This part is the body of a hand-held rope clamp: it seats the rope, carries a toothed cam and leads the load to the user's lanyard. Take the cam's axis as datum, x right, y up. An 8 to 13 mm rope runs vertically with its back at x = -52 mm. The cam squeezes it at y = -25 mm, is 13.4 mm thick at the hub, and turns on a 6.9 mm pin stepped to 5.9 mm at the back. A 4 kN pull thrusts the pin with 7.1 kN, to the right and 27° upward, and spreads the rope seat leftward with 6.4 kN. The lanyard's 12 mm connector pulls down at (-34, -146), with a gloved hand, 90 mm across, between. A rubber grip is moulded round the handle and keys through three 5 mm holes. A foot loop's cord ties in at (-21, -156), and carabiners clip in at (-13, 18) and, across the rope seat, at (-34, 15). A safety catch, 20 mm from the axis, needs a stop 34° below the horizontal on the right. Wet, muddy use; 30,000 a year; 130 g at most.

The load path wants one piece from rope seat to lanyard, and the volume pays for a die. I fold it from 4 mm aluminium 6061-T4, age it and anodise it. The left edge rolls into the rope channel. The upper right edge folds into a flap, so the pin is held in two walls, 14 mm apart, which leave the hub 0.3 mm on each side. That fold leans 28.5°, nearly square to the thrust, and its lower end is the catch's stop. Both folds are two R5 bends with a 4 mm flat between. The pivot is bored 7 mm in the flap and 6 mm in the back wall after folding, to keep the holes in line. The lanyard hole is 15.5 mm with R1 edges.

The weak spot is the back wall beside the top hole: 6.4 kN at a 9 mm lever on 50 x 4 mm gives 430 MPa in bending and 32 in pull, 460 together, above aged 6061's 275 or so. To carry a person, it must be folded from 7075-O and hardened to T6. At 2.81 g/cm³ its 46.8 cm³ then weigh 131.5 g, 1.5 g over the limit, so the middle of the handle must also be cut back on the opening's side, from 20 to 16 mm wide over a length of 50 mm, which takes off 2.2 g.

CAD program (CadQuery, mm):

```python
"""Frame.

X runs right and Y up, as in the brief, but the cam's axis is at PIVOT. Z points toward the user; Z = 0 is the front of the back wall.
"""

from math import cos, pi, radians, sin, tan
import cadquery as cq


def polar(length, angle, start=(0, 0)):
    return start[0] + length * cos(radians(angle)), start[1] + length * sin(radians(angle))


def k_factor(radius, thick):
    return 0.38 if radius <= thick else 0.43


def allowance(angle, radius, thick):
    return radians(angle) * (radius + k_factor(radius, thick) * thick)


SHEET, HEIGHT = 4, 200
EDGE_R, EYE_R = 0.4, 1  # rounding of the outline, opening and slot, and of the three eyes; the pivot and key holes stay sharp
CHANNEL = 14  # inside both folds; takes ropes to EN 1891 and EN 892
FOLD_R = 5  # each half-round fold is two bends with a flat between
CROWN = CHANNEL - 2 * FOLD_R
FOLD = [(90, FOLD_R, CROWN), (90, FOLD_R, 30)]  # angle, inside radius, flat that follows
GIRTH = 2 * allowance(90, FOLD_R, SHEET) + CROWN
PIVOT = (47.5, 169)
PIVOT_D, PIVOT_TAIL_D = 7, 6  # in the flap, and in the back wall
CHANNEL_START = 0.5
FLAP_ANGLE, FLAP_START = 28.5, 4.5  # the flap's fold: lean, and distance from the pivot
CHANNEL_LINE = cq.Location((CHANNEL_START, 0, 0), (0, 0, 1), 180)  # X points across the fold, away from the back wall
FLAP_LINE = cq.Location((*polar(FLAP_START, FLAP_ANGLE, PIVOT), 0), (0, 0, 1), FLAP_ANGLE)
CHANNEL_SPAN, FLAP_SPAN = (-HEIGHT - 1, -99), (-28.2, 36)  # along each line
RUN_OUT = (1.4, -18)  # the flap's fold runs out into the neck: how far past its line the edge stays flat, and where along it the bend is full


def on_front(x, y, r=0):
    """Where a point of the channel's front wall lies in the blank."""
    return 2 * CHANNEL_START - GIRTH - x, y, r


def on_flap(across, along, r=0):
    """A point of the blank, measured from the flap's fold line."""
    x, y, _ = (FLAP_LINE * cq.Location((across, along, 0))).toTuple()[0]
    return x, y, r


BLANK = [  # x, y, corner radius
    (-3.8, 16, 13), (14, 2.6, 28),
    (35, 3.2, 12), (67, 37.5, 90), (83, 88, 130),  # handle strap under the grip
    (83, 135.8, 24), on_flap(0, -28.4, 6), on_flap(5, -21.7, 7),  # shoulder and neck; the neck keeps near the fold line
    on_flap(18.5, -18.6, 15), on_flap(41.3, -1.2, 6.5), on_flap(14, 19, 25), (38, HEIGHT, 13),
    on_front(29.3, HEIGHT, 12), on_front(16.6, 156.5, 90), on_front(18.4, 135, 3), (-12.5, 124, 12),
    (1.4, 108.5, 28),  # the strap's waist reaches the fold line
]
OPENING = [
    (6.8, 45, 13), (22, 32, 20), (42, 32, 11), (56.5, 70, 150), (60.5, 92, 20), (70.8, 108, 20),  # under the grip
    (70.8, 139.5, 19), (38, 139.5, 30), (12.5, 113, 42),
]
EYE, EYE_D = (13.8, 23.3), 15.5  # lanyard carabiner, EN 362
FOOT_EYE, FOOT_EYE_D = (26.3, 12.8), 10.5
TOP_EYE, TOP_EYE_D = (34.5, 187.2), 15.5
SLOT, SLOT_SIZE, SLOT_ANGLE = (13.8, 184.4), (19.5, 14.5), 78  # carabiner, EN 12275
EYES = [(EYE, EYE_D), (FOOT_EYE, FOOT_EYE_D), (TOP_EYE, TOP_EYE_D)]
KEYS, KEY_D = [(72.5, 95), (65.5, 67), (54.5, 40)], 5  # the rubber keys through these


def outline(corners, z=0):
    """A closed wire from x, y and the radius of each corner."""
    sketch = cq.Workplane("XY", origin=(0, 0, z))
    points = [cq.Vector(c[0], c[1], 0) for c in corners]
    for i, corner in enumerate(points):
        r = corners[i][2]
        back = (points[i - 1] - corner).normalized()
        ahead = (points[(i + 1) % len(points)] - corner).normalized()
        half = back.getAngle(ahead) / 2
        start, end = corner + back * (r / tan(half)), corner + ahead * (r / tan(half))
        middle = corner + (back + ahead).normalized() * (r / sin(half) - r)
        sketch = sketch.lineTo(start.x, start.y) if i else sketch.moveTo(start.x, start.y)
        sketch = sketch.threePointArc((middle.x, middle.y), (end.x, end.y))
    return sketch.close()


def polygon(points):
    """A flat face with these corners."""
    return cq.Face.makeFromWires(cq.Wire.makePolygon([cq.Vector(p) for p in points], close=True))


def turned(angle, radius):
    return cq.Location((0, 0, radius), (0, 1, 0), -angle) * cq.Location((0, 0, -radius))


def bent_rim(rim, angle, radius, thick, late=0):
    """The inner and outer curve along one end of a bend. rim gives the flat's Y at each X; one that begins late eases into the bend."""
    arc, shares = allowance(angle, radius, thick), [(1 - cos(pi * i / 10)) / 2 for i in range(11)]

    def spot(share, z):
        x = late + (arc - late) * share
        y = rim(x)
        ease = sin(pi / 2 * min(1, 2 * (y - rim(late)) / thick)) ** 2 if late else 1
        bent = cq.Vector((turned(angle * x / arc, radius) * cq.Location((0, y, z))).toTuple()[0])
        return bent * ease + cq.Vector(x, y, z) * (1 - ease)

    def heading(x, lean):  # both curves run smoothly into the flats
        return cq.Vector(cos(radians(lean)), (rim(x + 1e-4) - rim(x - 1e-4)) / 2e-4, sin(radians(lean)))

    def ways(z):
        speed = radians(angle) * (radius - z) * (1 - late / arc)
        return [heading(late, 0) * speed, heading(arc, angle) * speed]

    return [
        cq.Edge.makeSpline([spot(share, z) for share in shares], tangents=ways(z), parameters=shares, scale=False)
        for z in (0, -thick)
    ]


def formed(blank, thick, folds):
    """Sheet below Z = 0, with the flange beyond each (line, span, bends) folded up; a run-out may follow the bends."""
    solids, base = [], blank
    for line, (y0, y1), bends, *run_out in folds:
        late, full = run_out or (0, 0)
        flat, place, u = blank.moved(line.inverse), line, 0

        def cut(x):
            across = cq.Edge.makeLine(cq.Vector(u + x, y0, 0), cq.Vector(u + x, y1, 0))
            return sorted(v.Y for v in flat.intersect(across).Vertices())

        lower, upper = (lambda x: cut(x)[0]), (lambda x: cut(x)[-1])
        root = [(late, lower(late)), (0, full)] if late else [(0, lower(0))]
        flange = polygon([*root, (0, upper(0)), (100, y1), (100, y0)])
        base = base.cut(flange.moved(line)).Faces()[0]
        for angle, radius, run in bends:
            rims = [(lower, late), (lambda x: full, 0), (upper, 0)] if late else [(lower, 0), (upper, 0)]
            curves = [bent_rim(rim, angle, radius, thick, start) for rim, start in rims]
            for a, b in zip(curves, curves[1:]):
                rails = [a[0], b[0], b[1], a[1]]
                sides = [cq.Face.makeRuledSurface(rails[i - 1], rails[i]) for i in range(4)]
                ends = [polygon([rail.startPoint() for rail in rails]), polygon([rail.endPoint() for rail in rails])]
                solids.append(cq.Solid.makeSolid(cq.Shell.makeShell(sides + ends)).fix().moved(place))
            place, u, late = place * turned(angle, radius), u + allowance(angle, radius, thick), 0
            strip = polygon([(u, y0), (u + run, y0), (u + run, y1), (u, y1)])
            wall = cq.Solid.extrudeLinear(flat.intersect(strip).Faces()[0], cq.Vector(0, 0, -thick))
            solids.append(wall.moved(place * cq.Location((-u, 0, 0))))
            place, u = place * cq.Location((run, 0, 0)), u + run
    return cq.Solid.extrudeLinear(base, cq.Vector(0, 0, -thick)).fuse(*solids, tol=1e-4).clean()


def square_edges(part):
    solid = part.val()

    def is_square(edge):
        middle = edge.positionAt(0.5)
        normals = [face.normalAt(middle) for face in edge.ancestors(solid, "Face").Faces()]
        return normals[0].getAngle(normals[-1]) > radians(45)

    return part.edges().filter(is_square)


blank = cq.Face.makeFromWires(outline(BLANK).val())
frame = cq.Workplane(
    obj=formed(blank, SHEET, [(CHANNEL_LINE, CHANNEL_SPAN, FOLD), (FLAP_LINE, FLAP_SPAN, FOLD, *RUN_OUT)])
)
openings = (
    outline(OPENING, -SHEET)
    .moveTo(*SLOT)
    .slot2D(*SLOT_SIZE, SLOT_ANGLE)
    .extrude(CHANNEL + 2 * SHEET)
)
frame = frame.cut(openings)
frame = square_edges(frame).fillet(EDGE_R)
for spot, d in EYES:  # the top eye reaches just into the flap's bend, above the back wall
    frame = (
        frame.copyWorkplane(cq.Workplane("XY", origin=(0, 0, SHEET + 1)))
        .pushPoints([spot])
        .hole(d, 2 * (SHEET + 1))
    )
frame = square_edges(frame).fillet(EYE_R)
frame = frame.copyWorkplane(cq.Workplane("XY")).pushPoints(KEYS).hole(KEY_D)
frame = frame.copyWorkplane(cq.Workplane("XY", origin=(*PIVOT, CHANNEL + SHEET))).cboreHole(
    PIVOT_TAIL_D, PIVOT_D, SHEET + CHANNEL / 2
)

result = frame
```
